- Outer claw of a toy scorpion's right pincer, turned by hand on an upright pivot against an inner claw about 21 mm long.
- Datum: the pivot axis.
- The pincer's ankle is 11.0 mm high here, with a socket for a Ø2.6 pin, 1.1 mm deep, in its top and bottom faces. The sockets grip on ribs. At this end the ankle's top and bottom edges are bevelled by 0.7 mm.
- The ankle's rounded outer end fills up to 7.4 mm round the pivot.
- Below the ankle, a shin stands in the way from about 5 mm inward of the pivot.
- Wanted: at least 90° of swing, and it stays where it is put.
- Pushed on from the front by a child, without tools.
- Needed: 200,000 a year.

A claw that snaps over the ankle needs two springy arms, so the toe is a hollow ABS cap running back into a fork. The arms are 1.7 mm thick and 14.8 mm over all, which leaves a little play on the 11.0 mm ankle. Each has a Ø2.6 pin that enters its socket by 0.7 mm. The arms need to spread by only that much to go on, and the ankle's bevels wedge them apart.

The cap's back wall starts 7.7 mm from the pivot, 0.3 mm outside the ankle's 7.4 mm, and the toe swings past the end freely. The lower arm is cut back to 3.2 mm on its inner side to pass the shin.

The tip reaches 19.6 mm, close to the inner claw's length. The cap is open at the sole, so the core draws straight out, and the mould's parting steps up from the sole to the pins.

CAD program (CadQuery, mm):

```python
"""Right toe. The pivot is the Y axis, with +Y up in use; X runs to the tip, and the open sole, at -Z, faces the inner claw."""

import math
import cadquery as cq

DRAFT = 1.0
PLAY = 0.2  # running fits
ANKLE_H = 5.5
TOE_PIN_D = 2.6
TOE_PIN_L = 0.8
TOE_EYE_D = 6.4
TOE_W = 14.8
TOE_SOLE = -5.6
TOE_CAP_BACK = 7.7
TOE_SECTIONS = [(-5.6, 19.6), (-3.4, 19), (-1.4, 17), (0.9, 13.6), (3.2, 9)]  # level, reach
INSTEP = [(-2.4, 16.4, 5.4), (1.2, 14.4, 4.4), (3.7, 9.8, 2.8)]  # level, reach, half width


def slope(degrees):
    return math.tan(math.radians(degrees))


def toe_dome(wall=0.0):
    """The toe's rounded cap, running back into its two arms; with wall, the room under it."""
    half, back = TOE_W / 2 - wall, -TOE_EYE_D
    sections = []
    for k, (z, reach) in enumerate(TOE_SECTIONS):
        z, width = z - wall * (k / 4 if k else 0.5), half - (z - TOE_SOLE) * slope(DRAFT)
        reach -= wall
        shoulder = reach - 8.5
        sections.append(
            cq.Workplane("XY", origin=(0, 0, z))
            .moveTo(shoulder, width)
            .lineTo(back - wall, width)
            .lineTo(back - wall, -width)
            .lineTo(shoulder, -width)
            .spline(
                [(reach - 2.4, -0.7 * width), (reach, 0), (reach - 2.4, 0.7 * width), (shoulder, width)],
                tangents=[(1, 0), (-1, 0)],
                includeCurrent=True,
            )
            .close()
            .val()
        )
    return cq.Workplane(obj=cq.Solid.makeLoft(sections))


def instep():
    sections = [
        cq.Workplane("XY", origin=(0, 0, z))
        .moveTo(TOE_CAP_BACK - 1, -half)
        .lineTo(reach - half, -half)
        .tangentArcPoint((reach, 0), relative=False)
        .tangentArcPoint((reach - half, half), relative=False)
        .lineTo(TOE_CAP_BACK - 1, half)
        .close()
        .val()
        for z, reach, half in INSTEP
    ]
    return cq.Workplane(obj=cq.Solid.makeLoft(sections))


TOE_WALL = TOE_W / 2 - ANKLE_H - PLAY


def make_right_toe():
    eye, inner = TOE_EYE_D / 2, TOE_W / 2 - TOE_WALL

    # the instep swells from the shoe
    toe = toe_dome().union(instep()).cut(toe_dome(TOE_WALL))

    # the gap between the arms
    length, width = TOE_CAP_BACK + 12, 2 * (inner - 0.1)
    gap = (
        cq.Workplane("XY", origin=((TOE_CAP_BACK - 12) / 2, 0, TOE_SOLE))
        .rect(length + 0.3, width + 0.3)
        .workplane(offset=-TOE_SOLE)
        .rect(length + 0.1, width + 0.1)
        .workplane(offset=eye + 1)
        .rect(length + 0.2, width + 0.2)
        .loft(ruled=True)
    )
    toe = toe.cut(gap)

    # the drafted slot in the cap's back edge
    depth = eye + 2
    narrowing = 2 * depth * slope(DRAFT)
    slot = (
        cq.Workplane("XY", origin=(TOE_CAP_BACK + 0.5, 0, -1))
        .slot2D(5.2 - narrowing, 2.2 - narrowing)
        .workplane(offset=depth)
        .slot2D(5.2, 2.2)
        .loft(ruled=True)
    )
    toe = toe.cut(slot)

    # the side profile, round about the pivot
    profile = (
        cq.Workplane("XZ")
        .moveTo(3, eye + 0.01)
        .lineTo(0, eye + 0.01)
        .tangentArcPoint((-eye, 0.01), relative=False)
        .lineTo(-eye, 0)
        .tangentArcPoint((0, -eye), relative=False)
        .lineTo(0.8, -eye)
        .lineTo(3.2, TOE_SOLE - 0.01)
        .lineTo(22, TOE_SOLE - 0.01)
        .lineTo(22, eye + 1)
        .lineTo(3, eye + 1)
        .close()
        .extrude(TOE_W, both=True)
        .edges(cq.selectors.NearestToPointSelector((0.8, 0, -eye)))
        .fillet(1)
    )
    toe = toe.intersect(profile)

    # the lower arm, at -Y, is cut back to pass the shin
    shin = (
        cq.Workplane("XZ")
        .polyline([(0, -eye), (10.3, -eye), (10.5, TOE_SOLE - 1), (0, TOE_SOLE - 1)])
        .close()
        .extrude(TOE_W)
    )
    toe = toe.cut(shin)

    # pivot pins, rooted in the arms
    pin = (
        cq.Workplane("XZ", origin=(0, inner + 0.5, 0))
        .circle(TOE_PIN_D / 2)
        .extrude(TOE_PIN_L + 0.6)
        .faces("<Y")
        .chamfer(0.2)
    )
    return toe.union(pin).union(pin.mirror("XZ"))


result = make_right_toe()
```
